Design the rotating neck between a robot's waist bearing and the turret above it. Heights are from the bearing's lower face, on the waist axis.

- Bearing: bore 350, height 0 to 20, held from below by a ring with twelve M6 holes on a 336 circle.
- Reducer output: face at 3, pilot 160, sixteen M12 on 130.
- Motor above it: face at 33, pilot 110, four M8 on 145.
- Fixed clamp ring round the bearing: inner radius 192, top at 34.5.
- Turret: underside at 193; M12 at (±40, ±186) and (±96, ±166), 10 mm dowels at (0, ±186).
- A 38 mm cable tube hangs from the neck's floor, 140 to the left of the axis. Above height 4 it is turned down to 36, and is bonded in.
- Spent grease from the reducer: out beside the motor at (0, 74), and by a line to the neck's rear at height 70, both M10x1.
- Transport lock: two M10 threads in the neck's front at height 140, 15° to the left and 32° to the right of the middle.
- Fixed stop at the front, 65 wide, to be met at ±150.5°, radius 230, height 63, by 40 mm long buffers.
- Peak loads: 3,000 N m torque, 3.9 kN m tipping, 45 kN at the stop.
- 400 a year, in dusty air.

Everything above the waist stands on this piece, so it is ductile iron, sand cast round one core and milled from both sides. One casting carries the bearing, reducer, motor and turret faces, which saves joints between them.

The neck is 428 mm across with a 14 mm wall, wide enough for the turret's screws near its rim. Below, it must step in to a 366 mm spigot to pass inside the fixed clamp ring, and it clears that ring's top by 3.5 mm. All the tipping load turns that corner, so a sloping haunch inside keeps the full 14 mm there.

The floor holds the motor above and the reducer below, each in its own pilot. Pads inside the wall, front and back, give the turret's screws and dowels enough metal.

Two lugs stand side by side at the rear. Each has a face square to the blow and an M6 thread for its buffer.

The part in CadQuery (millimetres):

```python
"""Turntable. Z runs up from the underside of the robot's base, so the bearing's lower face is at z = 235; the front is -Y."""

import math
import cadquery as cq

STOCK = 3
LEAD_IN = 0.5
PILOT_PLAY = 0.02
NIP = 0.3
DRILL_POINT = 140
METRIC = {6: (1, 5), 8: (1.25, 6.8), 10: (1.5, 8.5), 12: (1.75, 10.2)}  # pitch, core

# RV-160N
CARRIER = 160
OUTPUT_CIRCLE, OUTPUT_SCREW, OUTPUT_COUNT = 130, 12, 16

MOTOR_PILOT, MOTOR_CIRCLE, MOTOR_SCREW = 110, 145, 8
BEARING_BORE, BEARING_WIDTH = 350, 20
PLUG_THREAD = 10  # screw plugs M10 x 1


def both_sides(*points):
    return [(side * x, y) for x, y in points for side in (1, -1)]


def spun(profile):
    """A (radius, z) outline turned about Z."""
    return cq.Workplane("XZ").polyline(profile).close().revolve(360, (0, 0, 0), (0, 1, 0))


def drilled(places, d, depth, tap=0, thread=0):
    """Drills that go down from the places on a workplane."""
    profile = [(0, -depth - d / 2 / math.tan(math.radians(DRILL_POINT / 2))), (d / 2, -depth)]
    if tap:
        profile += [(d / 2, -thread), (tap / 2, -thread)]
    profile += [(profile[-1][0], STOCK), (0, STOCK)]
    drill = spun(profile).val()
    return places.eachpoint(lambda loc: drill.moved(loc), True)


def tapped(places, size, grip):
    pitch, core = METRIC[size]
    return drilled(places, core, round(grip + 4 * pitch, 1), size, round(grip + 2 * pitch, 1))


def facing_up(z):
    return cq.Workplane("XY", origin=(0, 0, z))


def facing_down(z):
    return cq.Workplane(cq.Plane((0, 0, z), (1, 0, 0), (0, 0, -1)))


BASE_TOP = 255
GUIDE_RADIUS = 140
GUIDE_TUBE = 38
GUIDE_SEAT = 36
RACE_SEAT = BASE_TOP - BEARING_WIDTH
STOP_HALF = 32.5
STOP_OUT = 230

NECK, NECK_UNDER, NECK_TOP, NECK_WALL = 428, 273, 428, 14
WAIST_FACE, WAIST_MOTOR_FACE, NECK_FLOOR = RACE_SEAT + 3, 268, 262
PAD_FROM = 148
HAUNCH_FOOT, HAUNCH_TOP = 162, 174  # radii of the haunch that carries the neck's full wall round the step over the waist bearing
WAIST_RANGE, LUG_WIDE, LUG_FROM, LUG_REACH, LUG_DRAFT = 150, 24, 176, 248, 1
LUG_ANGLE = 180 - WAIST_RANGE - 0.5
BUMPER_UP = 298
BUMPER_LONG = 40
OUTLET_RADIUS, OUTLET_UP, OUTLET_WALL = 74, 305, 211  # spent grease leaves beside the motor, and through a line to the neck's rear
TURRET_HOLES = both_sides((40, 186), (96, 166), (40, -186), (96, -166))
TURRET_DOWELS = [(0, 186), (0, -186)]
NECK_HOLES, NECK_HOLE_HIGH = (-105, -58), 375  # blind threads for the transport lock: angles round the neck


def neck_radius(z):
    return NECK / 2 - 3 * (NECK_TOP + STOCK - z) / (NECK_TOP - NECK_UNDER + 2 * STOCK)


def core_radius(z):
    return 30 - (WAIST_MOTOR_FACE + 10 - z) * math.tan(math.radians(2))


# The neck, with the bearing's spigot under it and two stop lugs at the rear.
carrier = CARRIER / 2
spigot = (BEARING_BORE - PILOT_PLAY) / 2
shoulder = BEARING_BORE / 2 + 8
body = spun([
    (0, WAIST_FACE),
    (carrier, WAIST_FACE),
    (carrier, RACE_SEAT + LEAD_IN),
    (carrier + LEAD_IN, RACE_SEAT),
    (92, RACE_SEAT),
    (92, RACE_SEAT - STOCK),
    (150, RACE_SEAT - STOCK),
    (150, RACE_SEAT + NIP),
    (spigot - LEAD_IN, RACE_SEAT + NIP),
    (spigot, RACE_SEAT + NIP + LEAD_IN),
    (spigot, BASE_TOP),
    (shoulder, BASE_TOP),
    (shoulder, NECK_UNDER),
    (neck_radius(NECK_UNDER), NECK_UNDER),
    (neck_radius(NECK_TOP), NECK_TOP),
    (0, NECK_TOP),
])

grown = (NECK_TOP - BUMPER_UP) * math.tan(math.radians(LUG_DRAFT))
lug_outline = (
    cq.Sketch()
    .rect(LUG_REACH - LUG_FROM + 2 * grown, LUG_WIDE + 2 * grown)
    .vertices()
    .fillet(3 + grown)
)
for side in (1, -1):
    lug_at = (side * (STOP_HALF + BUMPER_LONG + LUG_WIDE / 2), (LUG_FROM + LUG_REACH) / 2, NECK_TOP)
    lug = (
        cq.Workplane("YX", origin=lug_at)
        .placeSketch(lug_outline)
        .extrude(NECK_TOP - NECK_UNDER - 8, taper=LUG_DRAFT)
        .rotate((0, 0, 0), (0, 0, 1), side * LUG_ANGLE)
    )
    body = body.union(lug)

# The room inside, with the motor's seat and the passage through the floor.
r = NECK / 2 - NECK_WALL
pilot = MOTOR_PILOT / 2
room = spun([
    (0, RACE_SEAT - 30),
    (core_radius(RACE_SEAT - 30), RACE_SEAT - 30),
    (core_radius(WAIST_MOTOR_FACE - 6), WAIST_MOTOR_FACE - 6),
    (pilot, WAIST_MOTOR_FACE - 6),
    (pilot, WAIST_MOTOR_FACE - LEAD_IN),
    (pilot + LEAD_IN, WAIST_MOTOR_FACE),
    (90, WAIST_MOTOR_FACE),
    (98, NECK_FLOOR),
    (HAUNCH_FOOT, NECK_FLOOR),
    (HAUNCH_TOP, NECK_UNDER + NECK_WALL),
    (r - 3, NECK_UNDER + NECK_WALL),
    (r - 1, NECK_TOP + 30),
    (0, NECK_TOP + 30),
])
for corner, rounding in ((98, 5), (HAUNCH_FOOT, 5), (HAUNCH_TOP, 8), (r - 3, 6)):
    room = room.edges("%CIRCLE").filter(lambda e: abs(e.radius() - corner) < 0.001).fillet(rounding)

pads = (
    facing_up(NECK_TOP - 28)
    .pushPoints([(0, side * (PAD_FROM + NECK) / 2) for side in (1, -1)])
    .rect(NECK, NECK - PAD_FROM)
    .extrude(59)
)
room = room.cut(pads)

boss = (
    cq.Workplane("ZY", origin=(r + 4, 0, NECK_HOLE_HIGH))
    .circle(15)
    .extrude(18, taper=5)
    .faces("<X")
    .edges()
    .fillet(4)
)
for angle in NECK_HOLES:
    room = room.cut(boss.rotate((0, 0, 0), (0, 0, 1), angle))

body = body.cut(room)

# Holes from the sides
body = body.cut(drilled(cq.Workplane("ZX", origin=(0, OUTLET_WALL, OUTLET_UP)), PLUG_THREAD - 1, NECK_WALL + 5, PLUG_THREAD, NECK_WALL + 3))
# One of two dimples that line up when a joint stands at zero.
body = body.cut(drilled(cq.Workplane("XZ", origin=(0, 2 - NECK / 2, 351)), 3, 1.5))
for side in (1, -1):
    bumper_hole = (
        tapped(cq.Workplane("XY"), 6, 12)
        .rotate((0, 0, 0), (0, 1, 0), -side * (90 + LUG_DRAFT))
        .translate((side * (STOP_HALF + BUMPER_LONG), STOP_OUT, BUMPER_UP))
        .rotate((0, 0, 0), (0, 0, 1), side * LUG_ANGLE)
    )
    body = body.cut(bumper_hole)
for angle in NECK_HOLES:
    lock_hole = tapped(cq.Workplane("YZ", origin=(NECK / 2, 0, NECK_HOLE_HIGH)), 10, 15)
    body = body.cut(lock_hole.rotate((0, 0, 0), (0, 0, 1), angle))

# Holes from the top
body = body.cut(drilled(facing_up(NECK_FLOOR).polarArray(120, 45, 360, 4), 8.5, 34))
body = body.cut(tapped(facing_up(WAIST_MOTOR_FACE).polarArray(MOTOR_CIRCLE / 2, 45, 360, 4), MOTOR_SCREW, 16))
body = body.cut(tapped(facing_up(NECK_TOP).pushPoints(TURRET_HOLES), 12, 28))
body = body.cut(drilled(facing_up(NECK_TOP).pushPoints(TURRET_DOWELS), 10, 14))
body = body.cut(drilled(facing_up(WAIST_MOTOR_FACE).pushPoints([(0, OUTLET_RADIUS)]),
                        PLUG_THREAD - 1, WAIST_MOTOR_FACE - WAIST_FACE + 1, PLUG_THREAD, 10))

# Guide tube's seat, grease groove and holes from the bottom
guide = spun([
    (0, RACE_SEAT - STOCK - 1),
    (GUIDE_TUBE / 2 + 3, RACE_SEAT - STOCK - 1),
    (GUIDE_TUBE / 2 + 3, RACE_SEAT + 4),
    (GUIDE_SEAT / 2 + LEAD_IN, RACE_SEAT + 4),
    (GUIDE_SEAT / 2, RACE_SEAT + 4 + LEAD_IN),
    (GUIDE_SEAT / 2, NECK_FLOOR + 3),
    (0, NECK_FLOOR + 3),
]).translate((-GUIDE_RADIUS, 0, 0))
body = body.cut(guide)

groove = (
    cq.Workplane("XY", origin=(0, (OUTLET_RADIUS + 25) / 2, WAIST_FACE - 1))
    .slot2D(OUTLET_RADIUS - 25, 7, 90)
    .extrude(5)
)
body = body.cut(groove)

body = body.cut(tapped(facing_down(WAIST_FACE).polarArray(OUTPUT_CIRCLE / 2, 180 / OUTPUT_COUNT, 360, OUTPUT_COUNT), OUTPUT_SCREW, 20))
body = body.cut(tapped(facing_down(RACE_SEAT).polarArray(168, 15, 360, 12), 6, 12))

result = body
```
